Moving plate wanted for a holding brake that closes when power fails. Six springs at radius 24, 28 N each, push it against a friction disc; a ring magnet pulls it back 0.15 mm.

The magnet's poles are two flat rings, radius 9 to 14.2 and 21.3 to 27.4. On the other side the lining covers diameters 34 to 42.4, and all of it must be backed. The plate may not turn. Three fixed round spacers, 4.8 mm across at radius 24 and 120° apart, pass it and take its share of the torque, 1.1 N·m. Rotational play there should stay near a quarter of a degree.

A 16 mm shaft, with a key that reaches radius 8.6, spins through the middle, and the housing's bore is 55. The spacers are ground to suit the plate's thickness. We build 60,000 brakes a year, and the air inside can be damp.

The plate closes the magnet's circuit, so it is mild steel, blanked at this volume, ground flat on both sides and nickel-plated against rust.

It is 54 mm across, covering nearly all of the outer pole with 0.5 mm free to the housing. The bore is 19 and clears the shaft by 1.5 and its key by 0.9. At 3.8 mm thick it offers 2π x 14.2 x 3.8 = 339 mm² to the flux at the inner pole's edge, about the 350 mm² of pole that it faces.

Three open notches ride on the spacers. They are 4.9 wide, and 0.1 mm of play at radius 24 is 0.24 degrees. Blanking would not hold that, so their flanks are milled. Each notch ends at radius 21.35, just outside the lining's 21.2, so the lining is backed all round. If one spacer took the whole 1.1 N·m, it would press with 46 N.

The part in CadQuery (millimetres):

```python
"""Brake armature."""

import math
import cadquery as cq

BRAKE_R = 24  # of spacers and springs
RIB_ANGLE = 45  # of the first spring; each spacer stands midway between two springs
SPACER_ANGLE = RIB_ANGLE - 30
PLATE_D = 54
ARMATURE_T = 3.8
ARMATURE_BORE = 19
SPACER_D, SPACER_PLAY = 4.8, 0.1
NOTCH_R = BRAKE_R - 0.2  # the round ends of the armature's notches

armature = (
    cq.Workplane("XY")
    .circle(PLATE_D / 2)
    .circle(ARMATURE_BORE / 2)
    .extrude(ARMATURE_T)
    .polarArray(NOTCH_R + 5, SPACER_ANGLE, 360, 3)
    .slot2D(10 + SPACER_D + SPACER_PLAY, SPACER_D + SPACER_PLAY)
    .cutBlind(ARMATURE_T)
    .edges("|Z")
    .filter(lambda e: math.hypot(e.Center().x, e.Center().y) > PLATE_D / 2 - 0.01 and abs(e.Center().y) > 0.01)
    .fillet(0.6)
)

result = armature
```
